This frame carries every other part of a robotic pool cleaner and encloses its filter. Datum: floor below its centre; x across, y rearward, z up, in mm.

- Motor block: feet (±134.5, ±38) at z 56; 25 mm shaft bushes at y 0, z 88
- 8 mm gear pins, outer ends steadied, both sides, (y, z): (±41.2, 79.2), (±95.9, 54.0); 400 N each
- Right side: 6 mm pins (0, 66.9), (17.1, 49.8)
- 8 mm brush shaft: y 0, z 31
- 108 x 23 nozzles at y ±65, sliding 10 on posts at x ±63; ears bored 7.9, stopped by screws
- Filter baskets: lowered over the nozzles, centred on y ±67; foot 125 x 39 at z 46.3
- Roller supports: 6 mm plates at x 0, screws (±9, ±91)
- Rollers reach in to y ±105
- Shell: screws (±144.8, ±111); seats rise 9° rearward through z 167.5
- Shell's dam: 1.2 mm wall on foam tape on the deck, crossing at y −112 and 106; suction pulls it inward
- Skirt screws: y −134, x 0, ±100; y 144, x 0, ±90
- Side cover screws: (y, z) (±72, 126)
- Handle shoulders: screws (−48.5, 163.8), (48.3, 179.2); 85 N lift per side, 209 from the middle
- Drains when lifted; 44 mm rubber flaps, screwed on below at (−105, 65) and (105, −65), shut the drains under suction
- Chlorinated water, sun
- 20,000 a year

Sun and pool water point to ASA, and one injection moulding keeps all gear centres in a single piece. The core forms the tub and the deck's top; a slide on each side forms the pin bosses and gussets.

The tub is 201 mm long at its floor, which fits between the rollers. Its walls are 3 mm with 0.8° draft. A 28 mm wide tunnel across the floor houses the brush.

The lift acts 64 mm outside the wall: 85 N x 64 mm = 5.4 N m. Five gussets a side, 2.4 mm thick and at least 41 mm deep, carry it from deck to wall at under 2 MPa.

Each 8 mm gear pin is pressed 8 mm into its boss. As its outer end is steadied, 400 N gives a mean bearing pressure of at most 6.3 MPa. Ribs brace the upper bosses.

Nozzle ears and screws lie in pockets above the belly. Two groups of six 8 mm holes drain the tub.

The model, in FreeCAD:

```python
"""Chassis."""

import math

import FreeCAD as App
import Part
from FreeCAD import Vector

WALL = 2.5
DRAFT = 1
TILT = 9  # seam, deck and handle slots rise to the rear
SEAM_Z = 169
SEAM = App.Placement(Vector(0, 0, SEAM_Z), App.Rotation(Vector(1, 0, 0), TILT))
PILOT = {2.9: 2.3, 3.5: 2.8, 4.2: 3.3}
CLEAR = {2.9: 3.4, 3.5: 4.2, 4.2: 5}
BOSS = {2.9: 6.5, 3.5: 7.5, 4.2: 8.5}
DAM, DAM_T = [(100, -114, 50), (145, -105, 9), (145, 104, 9), (100, 107, 200)], 1.2  # wall that shuts the pump's suction side, along the seam
SKIRT_SCREWS = {-1: [(x, -134) for x in (-100, 0, 100)], 1: [(x, 144) for x in (-90, 0, 90)]}
PILLARS = [(-72, 126), (72, 126)]
PIVOT_Z = 190
SHOULDER_SCREWS = [(-52, 2.5), (46, 2.5)]  # along and above the seam
EAR_X0, EAR_X1, EAR_HALF = 164, 168.2, 14
AXLE_Y = 150
AXLE_Z = 45
RUN = 0.3  # play of wet bushes
SUPPORT_HALF = 3
SUPPORT_SCREWS = [(-9, 91), (9, 91)]
MODULE, RING_TEETH, IDLER_TEETH, PINION_TEETH = 1.5, 33, 40, 16
GEAR_X0 = 151.5
STUB_D = 8
STUB_X = 144
DOWEL_PRESS = 0.06
DRIVE_Z, IDLER_DROP = 88, 12  # pinion's height, and degrees by which the first idlers lie below it
HUB_DRAFT = 0.7
BUSH_D = 25
BUSH_X = 149.8
BRUSH_TEETH, STEP_MODULE, STEP_TEETH, CRANK_TEETH = 12, 1, 36, 12  # four strokes of the brush to a turn of the pinion
BRUSH_GEAR_X = 158.8
CRANK_WAY = -45
SPINDLE_D = 6
BRUSH_Z = 31
TUB_X, TUB_Y, TUB_R, FLOOR_Z, TUB_WALL, TUB_DRAFT = 144, 100.5, 7, 22, 3, 0.8
DECK_TOP = -3.2
DECK = [(143, -148, 45), (180, -75, 120), (188, 0, 300), (181, 85, 120), (146, 158, 50)]
SHELL_SCREWS = [(sx * 144.8, sy * 111) for sx in (-1, 1) for sy in (-1, 1)]
TUNNEL_Y, TUNNEL_Z = 14, 41
NOZZLE_Y, NOZZLE_L, NOZZLE_W, NOZZLE_POST = 65, 108, 23, 63
NOZZLE_TRAVEL = 10
COLLAR_Z, FLOOR_BOSS_Z = 42, 36
GUSSETS, GUSSET_X, STRINGER_Z, STRINGER_X = (-48, -24, 0, 24, 48), 180, 114, 165  # carry the handle's pull from the deck into the tub
DRAIN_X = -105
BOX_SPLIT = 56
BOX_FEET = [(sx * 134.5, sy * 38) for sx in (-1, 1) for sy in (-1, 1)]
SHAFT_D = 8
BASKET_X = 64
BASKET_Y = 67
BASKET_HALF = 26
BASKET_Z1 = 188
BASKET_DRAFT, BASKET_TAPER = 0.7, 2.6  # the long sides taper, which leaves the water a way along the tub's walls
SEAL_T = 6
SQUEEZE = 1.7
BASKET_Z0 = COLLAR_Z + SEAL_T - SQUEEZE
WINDOW_X = 55


def tan(angle):
    return math.tan(math.radians(angle))


def polar(r, angle, centre=(0, 0)):
    return centre[0] + r * math.cos(math.radians(angle)), centre[1] + r * math.sin(math.radians(angle))


def bearing_of(a, b):
    return math.degrees(math.atan2(b[1] - a[1], b[0] - a[0]))


def seam_z(y, above=0):
    return SEAM_Z + y * tan(TILT) + above / math.cos(math.radians(TILT))


def on_seam(along, above):
    """y and z of a point that is measured along and above the seam."""
    p = SEAM.multVec(Vector(0, along, above))
    return p.y, p.z


def both(half):
    """An outline that is symmetric about x = 0, from its right half."""
    return [*half, *((-x, y, r) for x, y, r in reversed(half))]


def oblong(hx, hy, r, x=0, y=0):
    return [(x + hx, y - hy, r), (x + hx, y + hy, r), (x - hx, y + hy, r), (x - hx, y - hy, r)]


def outline(corners, z, inset=0):
    """A closed wire at height z through corners (x, y, radius), moved in by inset."""
    points = [Vector(x, y, z) for x, y, _ in corners]
    hand = math.copysign(1, sum(a.cross(b).z for a, b in zip(points, points[1:] + points[:1])))
    turns = []
    for k, p in enumerate(points):
        u, v = (p - points[k - 1]).normalize(), (points[(k + 1) % len(points)] - p).normalize()
        inward = Vector(-u.y - v.y, u.x + v.x, 0).normalize() * hand
        half = u.getAngle(v) / 2
        convex = math.copysign(1, u.cross(v).z * hand)
        p, r = p + inward * (inset / math.cos(half)), max(corners[k][2] - convex * inset, 0.3) if corners[k][2] else 0
        turns.append((p - u * (r * math.tan(half)), p + inward * (convex * r * (1 / math.cos(half) - 1)), p + v * (r * math.tan(half)), r))
    edges = []
    for (a, m, b, r), following in zip(turns, turns[1:] + turns[:1]):
        if r:
            edges.append(Part.Arc(a, m, b).toShape())
        if (following[0] - b).Length > 1e-4:
            edges.append(Part.LineSegment(b, following[0]).toShape())
    return Part.Wire(edges)


def prism(corners, z0, z1, draft=0, inset=0, at=App.Placement()):
    """An outline, true at z0, that narrows toward z1 by the draft."""
    base = outline(corners, z0, inset)
    if draft:
        solid = Part.makeLoft([base, outline(corners, z1, inset + abs(z1 - z0) * tan(draft))], True, True)
    else:
        solid = Part.Face(base).extrude(Vector(0, 0, z1 - z0))
    return solid.transformed(at.toMatrix())


def peg(d, spot, z0, z1, draft=0, at=App.Placement()):
    """A round boss or hole, d across at z0, that narrows toward z1 by the draft."""
    base, way, height = Vector(spot[0], spot[1], z0), Vector(0, 0, math.copysign(1, z1 - z0)), abs(z1 - z0)
    if draft:
        solid = Part.makeCone(d / 2, d / 2 - height * tan(draft), height, base, way)
    else:
        solid = Part.makeCylinder(d / 2, height, base, way)
    return solid.transformed(at.toMatrix())


def rib(x0, x1, y0, y1, z0, z1, draft=0.5, at=App.Placement()):
    """A rib with its root at z0."""
    return prism([(x0, y0, 0), (x1, y0, 0), (x1, y1, 0), (x0, y1, 0)], z0, z1, draft, at=at)


def lead_in(d, spot, mouth, depth, at=App.Placement()):
    """A chamfer at the mouth of a hole."""
    return peg(d + 2 * abs(depth), spot, mouth, mouth + depth * 1.2, 45, at)


def pilot(d, spot, mouth, end):
    """The hole for a thread-forming screw, true where the thread grips, with draft for its core pin."""
    return peg(PILOT[d] + 0.1, spot, mouth, end, 0.52)


def under_seam(above=0):
    return Part.makeBox(800, 800, 400, Vector(-400, -400, above - 400)).transformed(SEAM.toMatrix())


def mirrored(shape):
    """The shape's twin across x = 0; the compound keeps the shape's own placement out of the mirroring."""
    return Part.Compound([shape]).mirror(Vector(0, 0, 0), Vector(1, 0, 0))


MESH_PLAY = 0.15
PINION_AT, RING_AT = (0, DRIVE_Z), (AXLE_Y, AXLE_Z)
UPPER_AT = polar(MODULE * (PINION_TEETH + IDLER_TEETH) / 2 + MESH_PLAY, -IDLER_DROP, PINION_AT)
_a, _b, _c = MODULE * IDLER_TEETH + MESH_PLAY, MODULE * (IDLER_TEETH + RING_TEETH) / 2 + MESH_PLAY, math.dist(UPPER_AT, RING_AT)
LOWER_AT = polar(_a, bearing_of(UPPER_AT, RING_AT) - math.degrees(math.acos((_a**2 + _c**2 - _b**2) / (2 * _a * _c))), UPPER_AT)
BRUSH_AT = (0, BRUSH_Z)
BRUSH_GEAR_AT = polar(MODULE * (PINION_TEETH + BRUSH_TEETH) / 2 + MESH_PLAY, -90, PINION_AT)
CRANK_AT = polar(STEP_MODULE * (STEP_TEETH + CRANK_TEETH) / 2 + MESH_PLAY, CRANK_WAY, BRUSH_GEAR_AT)
SLOT_U = (PIVOT_Z - SEAM_Z) * math.sin(math.radians(TILT))
SIDE = App.Placement(Vector(0, 0, 0), App.Rotation(Vector(1, 1, 1), 120))  # sketches (y, z), extruded toward +x
FRONT = App.Placement(Vector(0, 0, 0), App.Rotation(Vector(1, 0, 0), 90))  # sketches (x, z), extruded toward -y
ENDS = (-1, 1)


def tub_x(z):
    return TUB_X + (z - FLOOR_Z) * tan(TUB_DRAFT)


def roof(above, fall):
    """All under a plane parallel to the seam, whose wings fall outward by an angle; a negative one makes them rise, so that side cores draw under the deck."""
    drop = 100 * tan(fall)
    corners = [(240, -300, 0), (240, above - drop, 0), (TUB_X - 4, above, 0)]
    return prism(both(corners), -260, 260, at=SEAM * FRONT)


def shell_seat(y):
    return seam_z(y) - 1.5


def skirt_seat(y):
    return seam_z(y) - 4.2


def shoulder_spots():
    return [on_seam(SLOT_U + u, h) for u, h in SHOULDER_SCREWS]


def tub_body(wall=0):
    body = prism(oblong(TUB_X, TUB_Y, TUB_R), FLOOR_Z + wall, 215, -TUB_DRAFT, wall - wall * tan(TUB_DRAFT))
    return body.cut(prism(oblong(TUB_X - TUB_WALL + 10 * wall, TUNNEL_Y + wall, 0), FLOOR_Z - 1, TUNNEL_Z + wall, DRAFT))


def deck_underside():
    return roof(DECK_TOP - TUB_WALL, -0.6)


def nozzle_outline(end, grow=0):
    return oblong(NOZZLE_L / 2 + grow, NOZZLE_W / 2 + grow, 4 + grow, 0, end * NOZZLE_Y)


def nozzle_pocket(end, grow=0):
    """A recess in the floor that holds a nozzle's ears, posts and screws above the belly."""
    return oblong(NOZZLE_POST + 8.5 + grow, NOZZLE_W / 2 + 3.5 + grow, 8 + grow, 0, end * NOZZLE_Y)


def nozzle_posts(end):
    return [(end * s * NOZZLE_POST, end * NOZZLE_Y) for s in ENDS]


POCKET_Z = COLLAR_Z - TUB_WALL
POST_Z = POCKET_Z - WALL - NOZZLE_TRAVEL


def side_holes():
    """Holes through the right wall."""
    holes = [peg(BUSH_D, PINION_AT, BUSH_X, TUB_X - 4, HUB_DRAFT, SIDE), peg(SHAFT_D + RUN, BRUSH_AT, TUB_X - 5, BRUSH_GEAR_X, at=SIDE)]
    return holes + [peg(CLEAR[4.2], spot, TUB_X - 4, 150, at=SIDE) for spot in PILLARS] + [peg(CLEAR[4.2], spot, EAR_X0 - 1, EAR_X1 + 1, at=SIDE) for spot in shoulder_spots()]


def dowel_hole(d, spot, mouth):
    return [peg(d - DOWEL_PRESS, spot, STUB_X, mouth, at=SIDE), lead_in(d - DOWEL_PRESS, spot, mouth, -0.5, SIDE)]


def gusset(y):
    slope = prism([(TUB_X - 2, STRINGER_Z, 0), (STRINGER_X - 1, STRINGER_Z, 0), (GUSSET_X, seam_z(y) - 12, 0), (GUSSET_X, 200, 0), (TUB_X - 2, 200, 0)], -y - 5, -y + 5, at=FRONT)
    return rib(y - 1.2, y + 1.2, STRINGER_Z - 5, 205, TUB_X - 1, GUSSET_X + 1, 0.52, SIDE).common(slope).common(under_seam(DECK_TOP - 1))


def wall_fittings():
    """Bosses for the gears with their ribs, pads, gussets and shoulder ears of the right wall, and their holes."""
    solids = [peg(14, BRUSH_AT, TUB_X - 1, TUB_X + 3, DRAFT, SIDE), peg(BUSH_D + 6, PINION_AT, TUB_X - 1, BUSH_X, DRAFT, SIDE), *(peg(11, (y, z), TUB_X, tub_x(z) + 1, at=SIDE) for y, z in PILLARS)]
    solids += [rib(-TUB_Y + TUB_R, TUB_Y - TUB_R, STRINGER_Z - 1.25, STRINGER_Z + 1.25, TUB_X - 1, STRINGER_X, 0.52, SIDE), *(gusset(y) for y in GUSSETS)]
    holes = side_holes()
    for end in ENDS:
        for y, z in (UPPER_AT, LOWER_AT):
            solids.append(peg(STUB_D + 7, (end * y, z), TUB_X - 2, GEAR_X0 + 0.5, DRAFT, SIDE))
            holes += dowel_hole(STUB_D, (end * y, z), GEAR_X0 + 0.5)
        for a in (-32, 0, 32):
            place = App.Placement(Vector(0, end * UPPER_AT[0], UPPER_AT[1]), App.Rotation(Vector(1, 0, 0), a))
            solids.append(rib(-1.15, 1.15, -25, 25, TUB_X - 1, GEAR_X0 - 0.5, DRAFT, place * SIDE))
    for y, z in shoulder_spots():
        solids.append(rib(EAR_X0 - 0.05, EAR_X1 + 0.05, y - EAR_HALF, y + EAR_HALF, z - 10, z + 7, 0.52).cut(under_seam(DECK_TOP - 1)))
    return solids, holes


def basket_guides(end):
    """Ramps that bring a basket over its nozzle."""
    x, y = basket_half(BASKET_Z0)
    fin = prism([(x + 0.5, COLLAR_Z - 1, 0), (x + 0.8, 66, 0), (x + 9, 82, 1), (x + 10, COLLAR_Z - 1, 0)], -NOZZLE_Y - 12, -NOZZLE_Y - 2, at=FRONT)
    fin = fin.common(rib(0, 99, NOZZLE_Y + 5.8, NOZZLE_Y + 8.2, COLLAR_Z - 2, 85))
    ramp = prism([(BASKET_Y + y - 0.7, FLOOR_Z + 1, 0), (BASKET_Y + basket_half(72)[1] + 0.4, 72, 0), (TUB_Y - 1, 100, 0), (TUB_Y - 1, FLOOR_Z + 1, 0)], WINDOW_X, BASKET_X, at=SIDE)
    ramp = ramp.common(rib(WINDOW_X + 0.8, WINDOW_X + 3.4, 0, 120, FLOOR_Z, 105))
    return [guide.rotated(Vector(0, 0, 0), Vector(0, 0, 1), 90 - 90 * end) for half in (fin, ramp) for guide in (half, mirrored(half))]


def basket_half(z):
    return BASKET_X - (BASKET_Z1 - z) * tan(BASKET_DRAFT), BASKET_HALF - (BASKET_Z1 - z) * tan(BASKET_TAPER)


solids, holes = wall_fittings()
top = FLOOR_Z + TUB_WALL
part = tub_body().fuse(prism(both(DECK), 125, 215).cut(deck_underside()))
for end in ENDS:  # ribs that guide the centre supports and carry the deck
    for x in (-SUPPORT_HALF - 2.8, SUPPORT_HALF - 0.2):
        part = part.fuse(rib(x, x + 3, end * TUB_Y, end * (TUB_Y + 9), seam_z(end * (TUB_Y + 5), -4.7), 80, 0.52))
part = part.removeSplitter().common(under_seam(DECK_TOP))
part = part.fuse([*solids, *(mirrored(s) for s in solids)]).removeSplitter()
part = part.fuse([peg(d, spot, TUB_X - 1, BRUSH_GEAR_X - 0.3, 0.55, SIDE) for d, spot in ((13.6, BRUSH_AT), (11.8, BRUSH_GEAR_AT), (11.8, CRANK_AT))])  # for the brush's drive, on the right only
part = part.removeSplitter().cut(tub_body(TUB_WALL))
for end, along in zip(ENDS, (DAM[0][1], DAM[-1][1])):  # kerbs that back the top shell's dam against the suction
    y, z = on_seam(along, DECK_TOP)
    part = part.fuse(rib(-90, 90, y - end * (DAM_T / 2 + 0.5), y - end * (DAM_T / 2 + 2.6), z - 2, z + 4.5, DRAFT))
for x, y in BOX_FEET:
    part = part.fuse(peg(10.5, (x, y), top - 1, BOX_SPLIT, DRAFT))
    part = part.cut([pilot(4.2, (x, y), BOX_SPLIT, BOX_SPLIT - 14), peg(6, (x, y), FLOOR_Z - 1, BOX_SPLIT - 16.5, DRAFT)])
for end in ENDS:
    part = part.fuse([prism(nozzle_pocket(end, TUB_WALL), top - 1, COLLAR_Z, 0.55), *basket_guides(end)]).removeSplitter()
    part = part.cut([prism(nozzle_pocket(end), FLOOR_Z - 1, POCKET_Z, 0.55), prism(nozzle_outline(end, 0.3), COLLAR_Z + 0.5, POCKET_Z - 1, -0.55)])
    for spot in nozzle_posts(end):
        part = part.fuse(peg(BOSS[3.5], spot, POCKET_Z + 1, POST_Z, 0.55))
        part = part.cut(pilot(3.5, spot, POST_Z, POST_Z + 13))
    drain = (end * DRAIN_X, end * NOZZLE_Y)
    for spot in [drain, *((x, end * y) for x, y in SUPPORT_SCREWS)]:
        part = part.fuse(peg(BOSS[3.5], spot, top - 1, FLOOR_BOSS_Z, DRAFT))
        part = part.cut(pilot(3.5, spot, FLOOR_Z, FLOOR_BOSS_Z - 1.7))
    part = part.cut([peg(8, polar(13, a, drain), FLOOR_Z - 1, top + 1) for a in range(0, 360, 60)])
    for x, y in SKIRT_SCREWS[end]:
        part = part.fuse(peg(BOSS[3.5] + 0.5, (x, y), skirt_seat(y), skirt_seat(y) - 13, DRAFT))
        part = part.cut([peg(11, (x, y), skirt_seat(y), skirt_seat(y) + 5), pilot(3.5, (x, y), skirt_seat(y), skirt_seat(y) - 11)])
for x, y in SHELL_SCREWS:
    part = part.fuse(peg(10, (x, y), shell_seat(y) - 7, shell_seat(y)))
    part = part.cut(peg(CLEAR[4.2], (x, y), shell_seat(y) - 8, shell_seat(y) + 1))
part = part.cut([*holes, *(mirrored(h) for h in holes)])
part = part.cut([hole for spot in (BRUSH_GEAR_AT, CRANK_AT) for hole in dowel_hole(SPINDLE_D, spot, BRUSH_GEAR_X - 0.3)])

result = part.removeSplitter()
Part.show(result)
```
